We need the piece that joins a prosthetic foot to its shin tube and measures the bending moment at the ankle.

Heights are from the centre of the foot's dome, radius 25 mm. On the dome stands a standard pyramid, up to 33.5 mm, with flats undercut by 14°. Four M8 × 16 set screws at 15 N m meet them squarely at 29.5 mm, and the joint tilts 7° every way. The tube starts at 62 mm. It is aluminium, 34 mm outside, bored to 29.00 mm for its first 58 mm, with a lead-in 1.5 mm deep that opens to 31.4 mm at the mouth.

Two foil gauges, about 7 × 10 mm, are to feel fore-and-aft bending. They must be safe from knocks and sweat, and their leads go up the tube. Body weight on the ball of the foot gives 1,226 N and 137 N m. The foot must not twist or pull off. It hides in a high shoe, so stay within 54 mm across. 1,500 yearly.

The gauges want an even, known stress and a sheltered place, so they go inside a smooth tubular wall. At 34 × 28 mm, 137 N m make 137,000 / 2,084 = 66 MPa at the outer skin. The gauges inside feel 28 / 34 of that, 54 MPa, or about 0.075% strain in aluminium: a clear signal at a low stress. The 28 mm bore is open from the receiver's end, so the gauges can be glued in from below, centred at 46 mm, above the pyramid. The wall is plain only from 45 to 51.4 mm: the lowest 4 mm of each gauge lie behind the root of the receiver's swelling and feel less, down to 39 MPa. The signal still follows the moment, but its scale must be set with a known load.

The receiver swells to 50 mm across. That leaves 11 mm of wall round the bore, since each set screw presses with 9.4 kN. Between heights 27 and 33 mm the bore is relieved to 29.2 mm across, so that the joint tilts its 7° toward the pyramid's corners too: 21 mm across, they reach 33 sin 7° + 10.5 cos 7° = 14.44 mm from the axis, and a plain bore of 14 mm radius would stop them at 6.2°. The relief clears them by 0.16 mm and leaves 10.4 mm of wall. Being round throughout, the piece is turned from 7075 bar, then drilled and tapped.

Upward, a 58 mm spigot, two diameters long, is pressed 0.05 mm tight into the tube. Two 3 mm pin holes, 10 mm above the shoulder, stand on the sides, where fore-and-aft bending is nil; pins there stop turning and pulling off. The holes are drilled through tube and spigot together after pressing, so that they line up. The spigot's 17 mm bore passes the leads and widens to 21 mm at its mouth.

The part in OpenSCAD (millimetres):

```openscad
// Ankle sensor. Pyramid receiver with a thin measuring wall, which carries the gauges inside.

$fn = 96;

DOME_R = 25;
PYRAMID_FLATS = 17;
PYRAMID_SLOPE = 14;
PYRAMID_TOP = 33.5;
RECEIVER_BORE = 28;
RECEIVER_FOOT = 19.5;
RECEIVER_RIM = 17.5;
RECEIVER_SEAT = [
    [sqrt(pow(DOME_R, 2) - pow(RECEIVER_FOOT, 2)), RECEIVER_FOOT],
    [RECEIVER_BORE / 2, sqrt(pow(DOME_R, 2) - pow(RECEIVER_BORE, 2) / 4)]
];
SET_SCREW_D = 8;
SET_SCREW_L = 16;
SET_SCREW_Z = 29.5;
TUBE_D = 34;
TUBE_SEAT = 29;
SENSOR_D = 50;
SENSOR_BORE = 17;
SENSOR_SHOULDER = 62;
SENSOR_TOP = 120;
SENSOR_BLEND = 1.5;
SPIGOT_R = (TUBE_SEAT + 0.05) / 2;
SPIGOT_MOUTH = 21;
SPIGOT_TAPER = 30;
TUBE_PIN_D = 3;
TUBE_PIN_Z = 10;
SENSOR_OUT = [
    [RECEIVER_RIM, RECEIVER_FOOT],
    [SENSOR_D / 2, RECEIVER_FOOT + 1],
    [SENSOR_D / 2, 34],
    [TUBE_D / 2, 40, 10],
    [TUBE_D / 2, SENSOR_SHOULDER],
    [SPIGOT_R, SENSOR_SHOULDER, SENSOR_BLEND],
    [SPIGOT_R, SENSOR_TOP - 2],
    [SPIGOT_R - 0.5, SENSOR_TOP]
];
RELIEF_D = 29.2;  // lets the pyramid tilt 7 degrees toward its corners
RELIEF_FOOT = 27;
RELIEF_TOP = 33;
SENSOR_IN = [
    each RECEIVER_SEAT,
    [RECEIVER_BORE / 2, RELIEF_FOOT],
    [RELIEF_D / 2, RELIEF_FOOT],
    [RELIEF_D / 2, RELIEF_TOP],
    [RECEIVER_BORE / 2, RELIEF_TOP],
    [RECEIVER_BORE / 2, 53, 4],
    [SENSOR_BORE / 2, 59],
    [SENSOR_BORE / 2, SENSOR_TOP - SPIGOT_TAPER],
    [SPIGOT_MOUTH / 2, SENSOR_TOP - 0.5],
    [SPIGOT_MOUTH / 2 + 0.5, SENSOR_TOP]
];

function xy(p) = [p[0], p[1]];
function unit(v) = v / norm(v);
function reversed(list) = [for (i = [len(list) - 1 : -1 : 0]) list[i]];

// The arc of radius r that rounds corner p between its neighbours a and b.
function arc(a, p, b, r) =
    let (
        u = unit(a - p),
        v = unit(b - p),
        half = acos(u * v) / 2,
        centre = p + unit(u + v) * r / sin(half),
        from = p + u * r / tan(half) - centre,
        start = atan2(from[1], from[0]),
        sweep = -sign(cross(u, v)) * (180 - 2 * half),
        steps = ceil(abs(sweep) * $fn / 360)
    )
    [for (i = [0 : steps]) centre + r * [cos(start + sweep * i / steps), sin(start + sweep * i / steps)]];

// A closed outline; a third figure rounds that corner.
module outline(points) {
    n = len(points);
    polygon([
        for (i = [0 : n - 1])
            let (p = points[i])
            each len(p) > 2
                ? arc(xy(points[(i + n - 1) % n]), xy(p), xy(points[(i + 1) % n]), p[2])
                : [p]
    ]);
}

// Revolves (radius, z) outlines about z.
module turn(outside, inside) {
    rotate_extrude()
        outline(concat(outside, reversed(inside)));
}

// The holes of a receiver's four screws, each square to its flat of the pyramid.
module set_screw_holes() {
    flat = PYRAMID_FLATS / 2 - (PYRAMID_TOP - SET_SCREW_Z) * tan(PYRAMID_SLOPE);
    for (k = [0 : 3])
        rotate([0, 0, 90 * k])
            translate([flat, 0, SET_SCREW_Z])
                rotate([0, 90 + PYRAMID_SLOPE, 0])
                    translate([0, 0, SET_SCREW_L])
                        cylinder(d = SET_SCREW_D, h = 24, center = true);
}

module sensor() {
    difference() {
        turn(SENSOR_OUT, SENSOR_IN);
        set_screw_holes();
        translate([-TUBE_D, 0, SENSOR_SHOULDER + TUBE_PIN_Z])
            rotate([0, 90, 0])
                cylinder(d = TUBE_PIN_D, h = 2 * TUBE_D);
    }
}

sensor();
```
